- Purpose: a pivot for one arm of a rocking latch, pushed in from the outside of a plastic housing and staying there by itself.
- Depths are measured inward from the housing's side face:
  - outer wall, 0 to 1.6 mm, hole 6.5 mm;
  - latch arm, 3.6 mm thick, bore 6.5 mm, in a slot from 1.6 to 5.9 mm;
  - inner walls, 5.9 to 18.5 mm, hole 5.2 mm; free space of 5 mm behind them.
- Nothing may stand out of the side face, because another adapter can sit against it.
- Motion: the latch turns 18 degrees, only at fitting and removal.
- Load: up to 138 N across the pin, when 100 N is forced on the release button and the latch stands against its stop.
- Switch cabinet, -25 to +55 °C, live bars nearby; V0.
- Two per adapter, 60,000 a year.

The stepped hole suggests a stepped pin. Its thick end is 6.3 mm across and carries the latch. It ends 0.3 mm below the side face, and its shoulder stops against the slot's inner wall.

The neck is 5 mm across and reaches through the 5.2 mm hole. A barb 6.2 mm across snaps out behind the last wall, with 0.2 mm of end play. A slit 2.4 mm wide parts the neck into two prongs, so each can bend in by the needed 0.5 mm. The slit stops short of the latch. There, coring from both sides leaves a web 2 mm thick.

Moulded PA6 V0 is springy enough for the barb and leaves no metal near the bars. The load is small: even if the neck took all of it, it would see 138 / 19.6 = 7 MPa in shear.

The pin lies in the mould's parting plane. Blades in both halves form slit and coring, so no slide is needed.

The model, in FreeCAD:

```python
"""Latch pin. Pivot pin, unsplit under the latch; the split end snaps behind the last inner wall.

x runs outward from the housing's middle: the side face is at HALF, the far face of the last inner wall at CHEEK_X.
"""

import math

import FreeCAD as App
import Part
from FreeCAD import Vector

SIDES = (-1, 1)
PLAY = 0.2
HALF = 27
LANE = 14
FOOT_HALF = 5.5
PIVOT_D = 6.5
NECK_D = 5.2
SLOT_IN = 21.1
SLOT_OUT = 25.4
CHEEK_X = LANE - FOOT_HALF


def block(xs, zs, y0, y1, angle):
    """A pocket that spans xs and zs at y0; with a negative angle it widens toward y1."""
    outlines = []
    for y in (y0, y1):
        inset = abs(y - y0) * math.tan(math.radians(angle))
        x0, x1 = xs[0] + inset, xs[1] - inset
        z0, z1 = zs[0] + inset, zs[1] - inset
        outlines.append(Part.makePolygon([
            Vector(x0, y, z0),
            Vector(x1, y, z0),
            Vector(x1, y, z1),
            Vector(x0, y, z1),
            Vector(x0, y, z0),
        ]))
    return Part.makeLoft(outlines, True, True)


def turned(profile):
    """A solid turned about the X axis from (x, radius) points."""
    points = [Vector(x, r, 0) for x, r in profile]
    face = Part.Face(Part.makePolygon(points + points[:1]))
    return face.revolve(Vector(0, 0, 0), Vector(1, 0, 0), 360)


tip = CHEEK_X - PLAY - 2
pivot_r = (PIVOT_D - PLAY) / 2
neck_r = (NECK_D - PLAY) / 2
barb_r = (NECK_D + 1) / 2

pin = turned([
    (tip, 0),
    (HALF - 0.3, 0),
    (HALF - 0.3, pivot_r),
    (SLOT_IN + 0.5, pivot_r),
    (SLOT_IN, pivot_r - 0.5),
    (SLOT_IN, neck_r),
    (tip, neck_r),
])
barb = turned([
    (tip, 0),
    (CHEEK_X - PLAY, 0),
    (CHEEK_X - PLAY, barb_r),
    (tip, barb_r - 2 * math.tan(math.radians(20))),
])
barb = barb.common(Part.makeBox(2 * HALF, 3, 10, Vector(-HALF, -1.5, -5)))
pin = pin.fuse(barb).removeSplitter()

for way in SIDES:
    pin = pin.cut(block((tip - 1, SLOT_IN - 1.5), (-1.2, 1.2), 0, way * 4, -1))
    pin = pin.cut(block((SLOT_IN + 1, SLOT_OUT - 0.4), (-1.2, 1.2), way, way * 4, -1))  # coring

result = pin.removeSplitter()
Part.show(result)
```
